A rover's legged wheel hangs on this shaft, outside its bearings. Measure inward from the face that the wheel sits against.

- Wheel: 16 mm thick plastic, with a 12 mm centre bore and five 3.1 mm holes at 11.5 mm radius for 3 x 16 dowels. One M5 screw holds it from outside, through a plate 26 mm across and 2 mm thick.
- Shaft seal: its lip runs on 18 mm, between 5 and 9. The fixed housing begins at 5.
- Two bearings, 15 mm bore, 7 wide: at 10 to 17 and 34 to 41. The shaft must locate them endwise.
- Coupling hub: 12 mm bore, from 43.5 to 63.5, with a 4 x 4 x 18 key.
- Torque: 16 Nm peak, both ways.
- Foot strike: 190 N radially in the wheel's middle plane, with 95 N sideways at 203 mm radius.
- The outer end lives in mud and water.
- Quantity: 20 a year.

Mud reaches the seal's lip, so the running surface must not rust. Stainless 303 does that and turns well. The seats for bearings, seal and coupling are cut in one chucking, so they run true to each other.

A shoulder at 10 mm and a circlip at 41 mm trap both bearings. Bending is worst at the outer bearing: 190 x 21.5 + 95 x 203 = 23.4 Nm, which gives 71 MPa in 15 mm. The 12 mm stub sees 47 MPa of torsion at 16 Nm, before the keyway's notch. Both are well below yield.

The wheel sits on a 30 mm flange, 4.5 mm thick. Five pressed dowels drive it, with 16 / (5 x 0.0115) = 278 N on each. Over 11.5 mm of plastic that is 8 MPa, so the screw only has to clamp. The pilot is 15.5 mm long and ends 0.5 mm below the wheel's outer face, so that the clamping load goes into the wheel.

The part in CadQuery (millimetres):

```python
"""Wheel shaft, drawn along z, which counts outward from the rover's middle; the face that the wheel sits against is at z = 252."""

import cadquery as cq

TRACK = 520
LEGS, STAR_T = 5, 16
STAR_Z = TRACK / 2 - STAR_T / 2
PILOT_D, DOWEL_AT = 12, 11.5  # five dowels drive the star
NOSE_END = 247
COUPLING_Z = 155.5
COUPLING_L = 53
HUB_L = 20
STUB_D = 12
KEY_W = 4
KEY_L = 18
KEY_FLOOR = 3.5
WHEEL_BEARING = (15, 28, 7)  # 6902
CARRIER_Z = 211
OUTER_BEARING_Z = 235
SEAL_D = 18
PITCH = {5: 0.8}


def corners(profile):
    """(radius, z) points of a turned profile given as (diameter, z) or (diameter, z, chamfer)."""
    points, out = [cq.Vector(p[0] / 2, p[1], 0) for p in profile], []
    for k, (here, given) in enumerate(zip(points, profile)):
        sides = (points[k - 1], points[(k + 1) % len(points)])
        out += [here + (side - here).normalized() * given[2] for side in sides] if len(given) > 2 else [here]
    return [(p.x, p.y) for p in out]


COUPLING_END = COUPLING_Z + COUPLING_L
SHAFT_SHOULDER, SHAFT_FLANGE, SHAFT_END = OUTER_BEARING_Z + WHEEL_BEARING[2], NOSE_END + 0.5, STAR_Z + STAR_T - 0.5
CLIP_GROOVE = (14.3, 1.1)  # DIN 471, 15 mm
WHEEL_SHAFT = [(0, COUPLING_END - HUB_L), (STUB_D - 0.02, COUPLING_END - HUB_L, 0.5), (STUB_D - 0.02, COUPLING_END), (WHEEL_BEARING[0], COUPLING_END, 0.3),
               (WHEEL_BEARING[0], CARRIER_Z - CLIP_GROOVE[1]), (CLIP_GROOVE[0], CARRIER_Z - CLIP_GROOVE[1]), (CLIP_GROOVE[0], CARRIER_Z), (WHEEL_BEARING[0], CARRIER_Z),
               (WHEEL_BEARING[0], SHAFT_SHOULDER), (SEAL_D, SHAFT_SHOULDER, 0.4), (SEAL_D, SHAFT_FLANGE), (30, SHAFT_FLANGE, 0.5), (30, STAR_Z, 0.3),
               (PILOT_D - 0.04, STAR_Z), (PILOT_D - 0.04, SHAFT_END, 0.8), (0, SHAFT_END)]


def keyway(middle, side, key=(KEY_W, KEY_L), floor=KEY_FLOOR):
    """The way for a key whose middle is at that z; it runs out at the shaft's end on that side."""
    width, length = key
    return (
        cq.Workplane("YZ", origin=(floor, 0, 0))
        .center(0, middle + side * length / 2)
        .slot2D(2 * length, width, 90)
        .extrude(width)
    )


def tapped_hole(z, d, depth):
    """A tapped hole down from that z, with its core drilled three pitches deeper."""
    top = cq.Workplane("XY", origin=(0, 0, z))
    thread = top.circle(d / 2).extrude(-depth)
    core = top.circle((d - PITCH[d]) / 2).extrude(-(depth + 3 * PITCH[d]))
    return thread.union(core)


def make_wheel_shaft():
    shaft = cq.Workplane("XZ").polyline(corners(WHEEL_SHAFT)).close().revolve(360, (0, 0, 0), (0, 1, 0))
    dowel_holes = (
        cq.Workplane("XY", origin=(0, 0, STAR_Z))
        .polarArray(DOWEL_AT, 180 / LEGS, 360, LEGS)
        .circle(2.97 / 2)
        .extrude(SHAFT_FLANGE - STAR_Z)
    )
    return (
        shaft.cut(keyway(COUPLING_END - HUB_L / 2, -1))
        .cut(tapped_hole(SHAFT_END, 5, 12))
        .cut(dowel_holes)
    )


result = make_wheel_shaft()
```
